- Upper fin stack of a fanless server cooler: takes heat from three upright pipes and gives it to air blown front to rear.
- Datum: processor centre; y along the air, front negative; z up from the processor's lid.
- Pipes: 6 mm, at (0, −47.5) and (±29.5, −31), full width up to z 64, then necked to a sealed tip at z 66.4. The stack is lowered over them, then soldered in an oven at 160 °C; paste must reach every joint.
- It sits on another stack, top z 30. Ceiling z 75.
- Memory banks stand at x ±45.
- Nuts at (±28.5, −50.5) are driven from above: keep 11 mm round each axis free.
- The cooler's mass is tight.
- 50,000 stacks a year.

The pipes stand upright, so the fins lie level and the air runs between them. I stamp them from 0.3 mm aluminium 1050, light and a good conductor, plate them with nickel for solder and zip them into one stack. Twenty fins at 1.75 mm pitch fill z 30 to 65 and give about 0.063 m² of surface.

The driver's path sets the outline. A body 78 mm wide and 15 mm deep holds the two side pipes. A nose 31 mm wide reaches forward to the middle one, passing the nut axes at 13 mm.

Each pipe hole is 6.2 mm, leaving 0.1 mm all round for solder, and has a collar that reaches to the next fin. A 1.5 mm channel behind each collar lets a needle lay paste down the whole stack. Flanges close about half of each side, which keeps more of the air between the fins. Notches take the zipper locks.

The model, in CadQuery:

```python
"""Tower fins. A zipper stack along z: flanges and collars reach from each fin to the next.

Drawn upside down: z = 0 is the stack's top face, at z 65 in the brief, and z runs down from there.
"""

import cadquery as cq

SIDES = (-1, 1)
FRAME_W = 78
PIPE_D = 6
SOLDER = 0.1
SEAT_D = PIPE_D + 2 * SOLDER  # the collars leave a gap for the solder
MID_PIPE_Y, SIDE_PIPE_X, SIDE_PIPE_Y = -47.5, 29.5, -31
FIN_T, FIN_PITCH = 0.3, 1.75
LOCK_W, LOCK_DEPTH = 1.5, 1  # the notches of the zipper locks; their tabs are left off
PASTE_D, PASTE_Y = 1.5, 5.5  # a needle lays paste down this channel, and it wicks in at each collar's rim; set off from the collar
TOWER_W = FRAME_W
TOWER_FRONT = -38
TOWER_REAR = -23
TOWER_R = 2
TOWER_FINS = 20
NOSE_W, NOSE_FRONT, NOSE_FLANGE, NOSE_LOCK, TOWER_LOCKS = 31, -54.5, 8, -48.5, (-34, -27)


def mirrored(points):
    """The right half of an outline, and its mirror image."""
    return points + [(-x, y) for x, y in reversed(points)]


x, nose, nose_from = TOWER_W / 2, NOSE_W / 2, NOSE_FRONT + TOWER_R
tower_flange = TOWER_REAR - TOWER_FRONT - 2 * TOWER_R
stack_length = TOWER_FINS * FIN_PITCH

outline = mirrored([(nose, NOSE_FRONT), (nose, TOWER_FRONT), (x, TOWER_FRONT), (x, TOWER_REAR)])
locks = mirrored([(nose, NOSE_LOCK), *((x, y) for y in TOWER_LOCKS)])
pipes = [(0, MID_PIPE_Y), *((side * SIDE_PIPE_X, SIDE_PIPE_Y) for side in SIDES)]

# A level fin, T-shaped
fin = cq.Workplane("XY").polyline(outline).close().extrude(FIN_T).edges("|Z").fillet(TOWER_R)
fins = cq.Workplane("XY").newObject(
    [fin.val().moved(cq.Location((0, 0, k * FIN_PITCH))) for k in range(TOWER_FINS)]
)

# Flanges that close the sides, and a collar at each of three pipes
stack = (
    cq.Workplane("XY")
    .pushPoints(mirrored([(x - FIN_T / 2, (TOWER_FRONT + TOWER_REAR) / 2)]))
    .rect(FIN_T, tower_flange)
    .extrude(stack_length)
    .pushPoints(mirrored([(nose - FIN_T / 2, nose_from + NOSE_FLANGE / 2)]))
    .rect(FIN_T, NOSE_FLANGE)
    .extrude(stack_length)
    .pushPoints(pipes)
    .circle(SEAT_D / 2 + FIN_T)
    .extrude(stack_length)
    .union(fins)
)

# Pipe seats, paste channels, and a notch through fins and flanges at each lock
result = (
    stack
    .pushPoints(pipes)
    .circle(SEAT_D / 2)
    .cutBlind(stack_length)
    .pushPoints([(u, v + PASTE_Y) for u, v in pipes])
    .circle(PASTE_D / 2)
    .cutBlind(stack_length)
    .pushPoints(locks)
    .rect(2 * LOCK_DEPTH, LOCK_W)
    .cutBlind(stack_length)
)
```
